- Output gear of the right-angle pair that bends a robot's wrist.
- Datum: the point where the two shafts cross at 90°.
- Mating gear: 16 straight teeth, module 3, 20°, 8 mm face width. Ratio 1:1.
- Own shaft: 15 mm, with a shoulder at 49 mm, a 0.5 mm shim before it, and a 5 x 5 x 25 mm key from 23 to 48 mm.
- A smaller bevel gear turns inside the mating one, about the same axis. Its tips reach 19.1 mm from that axis, 15.9 mm from the datum.
- Housing bore round this gear: 54 mm.
- Peak 23.5 N m at 1,500 rpm, both directions, in grease.
- 1,200 a year. Gear teeth cannot be ground or lapped here.

Equal speeds make it a mitre gear with the same 16 teeth. Over the tips it is 51.8 mm across, about 1 mm inside the bore.

The small gear comes right up to its front, and a flat face would foul it. I dish the front to follow the cone, which leaves about 1.1 mm at the closest, a little to each side of the plane of the two shafts.

At the middle of the teeth the force is 23.5 / 0.0212 = 1.1 kN, and a root stress of about 160 MPa. Case-hardened 16MnCr5 carries that in both directions. The blank is turned and the teeth are milled. They stay as hardened, so each is cut 0.12 mm thin, and the shim behind the gear is chosen to set the mesh.

The shank is 28 mm across and ends at 48.5 mm, against the shim. That leaves 4.2 mm of metal over the keyway. The bore is ground to 14.99 mm for a light press.

The part in FreeCAD (millimetres):

```python
"""J5 bevel gear."""

import FreeCAD as App
import Part
from FreeCAD import Vector
from math import acos, cos, pi, radians, sin, sqrt, tan

KEY = {15: (5, 5, 3)}  # DIN 6885: width, height, seat
TIGHT = 0.01  # on the shaft and off the bore, at bearings and pressed hubs
LEAD = 0.5  # lead-in chamfers
BEVEL_BACKLASH = 0.04  # off each tooth, times the module
PRESSURE_ANGLE = 20
MODULE, TEETH, WIDTH = 3, 16, 8
BEVEL_ADDENDUM, BEVEL_DEDENDUM, BEVEL_ROOT = 0.9, 1.2, 0.09  # times the module
SHANK_D, BORE_D, SHANK_END = 28, 15 - TIGHT, 48.5


def key_floor(d):
    return d / 2 - KEY[d][2]


def keyway_top(d):
    return key_floor(d) + KEY[d][1] + 0.3


def flank(module, teeth, tip, root, backlash, count=5):
    """An involute from its foot to the tip: (radius, half of the tooth's angle)."""
    pitch = module * teeth / 2
    base = pitch * cos(radians(PRESSURE_ANGLE))

    def involute(r):
        return tan(acos(base / r)) - acos(base / r)

    half, foot = (pi / 2 - backlash) * module / 2 / pitch + involute(pitch), max(base, root)
    return [(r, half - involute(r)) for r in [foot + (tip - foot) * (k / (count - 1)) ** 1.5 for k in range(count)]]


def cone_point(height, toe=False):
    """(radius, level) at that height above the pitch cone, at the heel or the toe; the apex is the origin."""
    distance = MODULE * TEETH / sqrt(2)
    k = (1 - WIDTH / distance if toe else 1) / sqrt(2)
    return (distance + height) * k, (distance - height) * k


def bevel_profile():
    tip, hub = BEVEL_ADDENDUM * MODULE, -BEVEL_DEDENDUM * MODULE - 1
    dish, toe = cone_point(hub, True), cone_point(tip, True)
    heel, back = cone_point(tip), cone_point(hub)
    front, outer, inner = dish[1], SHANK_D / 2, BORE_D / 2
    return [
        dish,
        toe,
        heel,
        back,
        (outer, back[1]),
        (outer, SHANK_END - LEAD),
        (outer - LEAD, SHANK_END),
        (inner + LEAD, SHANK_END),
        (inner, SHANK_END - LEAD),
        (inner, front + LEAD),
        (inner + LEAD, front),
    ]


def bevel_gap(blunt):
    """The corners of a tooth space at the heel, with its middle on +x; blunt breaks the corners of its root."""
    teeth = TEETH * sqrt(2)
    distance = MODULE * teeth / 2
    root = distance - BEVEL_DEDENDUM * MODULE
    tip = distance + (BEVEL_ADDENDUM + 0.3) * MODULE
    side = [(r, pi / teeth - a) for r, a in flank(MODULE, teeth, tip, root, BEVEL_BACKLASH)]
    side = [(root, side[0][1] - blunt / root), (root + blunt, side[0][1]), *side]
    return [
        Vector(r * cos(a) / sqrt(2), s * r * sin(a), (2 * distance - r * cos(a)) / sqrt(2))
        for s, run in ((-1, side[::-1]), (1, side))
        for r, a in run
    ]


def bevel_spaces():
    """Straight teeth toward the apex, the first on +x."""
    corners = bevel_gap(BEVEL_ROOT * MODULE)
    corners.append(corners[0])
    tool = Part.makeLoft([Part.makePolygon([p * k for p in corners]) for k in (0.5, 1.05)], True, True)
    spaces = []
    for k in range(TEETH):
        space = tool.copy()
        space.rotate(Vector(0, 0, 0), Vector(0, 0, 1), (k + 0.5) * 360 / TEETH)
        spaces.append(space)
    return spaces


keyway = 15

points = [Vector(r, 0, z) for r, z in bevel_profile()]
face = Part.Face(Part.makePolygon([*points, points[0]]))
face.rotate(Vector(0, 0, 0), Vector(0, 0, 1), 180 / TEETH)  # the seam falls in a tooth space and in the keyway
piece = face.revolve(Vector(0, 0, 0), Vector(0, 0, 1), 360)
piece = piece.cut(bevel_spaces())

# In a hub along z, facing +x.
width = KEY[keyway][0]
piece = piece.cut(Part.makeBox(keyway_top(keyway), width, SHANK_END, Vector(0, -width / 2, 0)))

result = piece
Part.show(result)
```
